Please design the cover for a therapy machine's drive head. Datum: column axis and underside of the head's floor; the arm points to −x. The floor is a sheet 4 thick, x −100 to 232.5, y ±79, with M4 screws from below at (60,±71.9) and (196,±71.9). Inside, a gear case, y −30 to 35, rises to 116 at x −93 to −3; screw heads on its front reach x −103 at y ±22, 25 up. Wiring rises to 105 behind it, and a sensor reaches y 76.5 at the pivot. The pivot lies at x −48, 71 up. Two arms, 6 thick and 30 deep, swing about it at y ±46.5, from 20° off hanging to straight up. Their cross bar sweeps radius 115. Finger gaps: under 8 or over 25. Caps with 16 mm plugs close both sides at the pivot. A 14.6 mm plug enters from behind at y 20, 35 up. A handset hangs behind, from x 239. Wiped daily; flame rated; 200 a year, with little money for tools.

At 200 a year an injection mould this size won't pay, so the cover is vacuum formed from flame-rated ABS. A 5 mm sheet thins to about 3 on average if it is clamped some 80 mm clear of the tool all round. The cover has about 2.9 times the area of its footprint, so a sheet clamped close to the tool would average only 1.7. The sides lean 2° to leave the tool.

The front stays within 88 mm of the pivot, which leaves 27 to the cross bar. Between the arms the rim ends 8 mm up for the same reason; lower down it would leave that circle.

The arms pass through slots 7.8 wide, 0.9 clear on each side and too narrow for a finger. They are sawn after forming and run out over the roof with the saw's 40 mm radius, far enough back for the upright arm. The cap holes are 16 mm, and the plug's hole is 17.

Elsewhere the rim ends 0.5 above the floor's underside. It hides the sheet's edge, and the trim cut may stray by 0.5 either way because the cover rests on its screw blocks. The same limit holds between the arms: 0.5 higher leaves 7.7 open over the floor's front edge, and 1 higher leaves 8, which a finger can enter. The blocks are four separate parts with M4 inserts, cemented inside the side walls over the screws; the model below doesn't include them.

The model, in CadQuery:

```python
"""Head shell."""

import math
import cadquery as cq

WALL = 3
RIM_GAP = 0.5  # the cover stands on its screw blocks, and its trimmed rim stays clear
HEAD_FLOOR = 815  # this and PIVOT_Z are heights above the ground; the part's own z starts at HEAD_FLOOR
PIVOT_X, PIVOT_Z = -48, 886
HEAD_HALF, HEAD_DRAFT = 83, 2  # the walls lean, to leave their tool
HEAD_BODY = [(-100.5, -20), (-95.5, 119, 48), (28, 119, 6), (42, 128, 6), (232.5, 123, 45), (237.5, -20)]
HEAD_RIDGE = [(-110.5, -20), (-104, 129, 56), (0, 129, 400), (75, 125), (75, -20)]
HEAD_PAD = [(44, 95), (108, 136.5, 8), (150, 133, 300), (210, 118), (210, 95)]
SLOT_Y, SLOT_W = 46.5, 7.8  # under 8, to keep fingers out: IEC 60601-1 table 20
SLOT_END = -42
SLOT_SAW = 80
SLOT_DEEP = 5
NOSE_R, KNUCKLE_RIM = 88, 8  # shell and floor stay within that radius of the pivot, for between the slots the rim ends that high
CAP_PLUG = 16
JACK_Y = 20
JACK_UP = 35
PLUG_HOLE = 17
SIDES = (-1, 1)


def sin(angle):
    return math.sin(math.radians(angle))


def cos(angle):
    return math.cos(math.radians(angle))


def tan(angle):
    return math.tan(math.radians(angle))


def turn_at(a, b, c):
    """The angle by which a path turns left at b, in radians."""
    return (math.atan2(c[1] - b[1], c[0] - b[0]) - math.atan2(b[1] - a[1], b[0] - a[0]) + math.pi) % (2 * math.pi) - math.pi


def radius_of(corner):
    return corner[2] if len(corner) > 2 else 0


def rounded_path(plane, corners):
    """Lines through corners (x, y, radius), with arcs where the radius is not 0; the first corner is sharp."""
    path = plane.moveTo(*corners[0][:2])
    for k in range(1, len(corners)):
        before, corner, after = corners[k - 1], corners[k], corners[(k + 1) % len(corners)]
        here, r = cq.Vector(*corner[:2]), corner[2]
        if r:
            back = (cq.Vector(*before[:2]) - here).normalized()
            on = (cq.Vector(*after[:2]) - here).normalized()
            half = abs(turn_at(before, corner, after)) / 2
            start = here + back * (r * math.tan(half))
            middle = here + (back + on).normalized() * (r * (1 / math.cos(half) - 1))
            end = here + on * (r * math.tan(half))
            path = path.lineTo(start.x, start.y).threePointArc((middle.x, middle.y), (end.x, end.y))
        else:
            path = path.lineTo(here.x, here.y)
    return path.close().val()


def side_view(corners, insets, y):
    """A clockwise side view at y, with each edge set in by its own amount."""
    lines = []
    for a, b, inset in zip(corners, corners[1:] + corners[:1], insets):
        length = math.dist(a[:2], b[:2])
        nx, nz = (b[1] - a[1]) / length, (a[0] - b[0]) / length
        lines.append((nx, nz, nx * a[0] + nz * a[1] + inset))
    moved = []
    for k, ((a, b, c), (d, e, f)) in enumerate(zip(lines[-1:] + lines[:-1], lines)):
        convex = turn_at(corners[k - 1], corners[k], corners[(k + 1) % len(corners)]) < 0
        r = radius_of(corners[k]) and max(radius_of(corners[k]) - min(insets[k - 1], insets[k]) * (1 if convex else -0.2), 2)
        moved.append(((c * e - b * f) / (a * e - b * d), (a * f - c * d) / (a * e - b * d), r))
    return rounded_path(cq.Workplane("XZ", origin=(0, y, 0)), moved)


def lobe(corners, inner, outer, bevels, wall, blend):
    """A side view carried across to y = inner and bevelled from there to y = outer; with a wall, the room inside it."""
    slopes = [bevel / (outer - inner) for bevel in bevels]
    knees = sorted({round(inner - wall * (math.hypot(1, slope) - 1) / slope, 6) for slope in slopes if slope})
    stations = [*knees, knees[0] + outer - inner]

    def insets(y):
        return [max(wall, wall * math.hypot(1, slope) + slope * (abs(y) - inner)) for slope in slopes]

    views = [side_view(corners, insets(y), y) for y in sorted(side * y for y in stations for side in SIDES)]
    body = cq.Workplane(obj=cq.Solid.makeLoft(views, True))
    if blend and not wall:
        low = min(c[1] for c in corners)
        body = (
            body.edges()
            .filter(lambda e: abs(abs(e.Center().y) - inner) < 0.01 and e.Center().z > low + 1)
            .fillet(blend)
        )
    return body


def flanks(half, draft, wall):
    """What lies between a cover's two drafted sides, from its rim up."""
    foot = half - wall - RIM_GAP * tan(draft)
    head = foot - 170 * tan(draft)
    return (
        cq.Workplane("YZ")
        .polyline([(-foot, RIM_GAP), (foot, RIM_GAP), (head, RIM_GAP + 170), (-head, RIM_GAP + 170)])
        .close()
        .extrude(300, both=True)
    )


def head_skin(wall):
    """The head's outer body, or with a wall its room."""
    return (
        lobe(HEAD_BODY, 61, 85, [23, 23, 23, 23, 23, 0], wall, 4)
        .union(lobe(HEAD_RIDGE, 37, 44, [14, 14, 14, 0, 0], wall, 3.5))
        .union(lobe(HEAD_PAD, 39, 49, [7, 12, 12, 0, 0], wall, 0))
        .intersect(flanks(HEAD_HALF, HEAD_DRAFT, wall))
    )


def head_slots():
    """The arms' two slots, which run out with the round of their saw."""
    r = SLOT_SAW / 2
    high = HEAD_BODY[1][1] - SLOT_DEEP + r
    slot = (
        cq.Workplane("XZ")
        .moveTo(SLOT_END, -1)
        .lineTo(SLOT_END, high - r)
        .threePointArc((SLOT_END + r * sin(45), high - r * cos(45)), (SLOT_END + r, high))
        .lineTo(SLOT_END - SLOT_SAW, high)
        .lineTo(SLOT_END - SLOT_SAW, -1)
        .close()
        .extrude(SLOT_W / 2, both=True)
    )
    return slot.translate((0, -SLOT_Y, 0)).union(slot.translate((0, SLOT_Y, 0)))


def cheek_seat(side):
    high = PIVOT_Z - HEAD_FLOOR
    return cq.Plane(
        origin=(PIVOT_X, side * (HEAD_HALF - high * tan(HEAD_DRAFT)), high),
        xDir=(1, 0, 0),
        normal=(0, side * cos(HEAD_DRAFT), sin(HEAD_DRAFT)),
    )


def plug_seat():
    (x0, z0, _), (x1, z1) = HEAD_BODY[-2:]
    lean = math.degrees(math.atan2(x1 - x0, z0 - z1))
    return cq.Plane(
        origin=(x1 - (JACK_UP - z1) * tan(lean), JACK_Y, JACK_UP),
        xDir=(0, 1, 0),
        normal=(cos(lean), 0, sin(lean)),
    )


shell = head_skin(0).cut(head_skin(WALL)).cut(head_slots())
shell = shell.cut(
    cq.Workplane("XY")
    .box(NOSE_R, 2 * SLOT_Y, KNUCKLE_RIM, centered=(False, True, False))
    .translate((PIVOT_X - NOSE_R, 0, 0))
)
for side in SIDES:
    shell = shell.cut(cq.Workplane(cheek_seat(side)).circle(CAP_PLUG / 2).extrude(-2 * WALL))
shell = shell.cut(cq.Workplane(plug_seat()).circle(PLUG_HOLE / 2).extrude(-2 * WALL))

result = shell
```
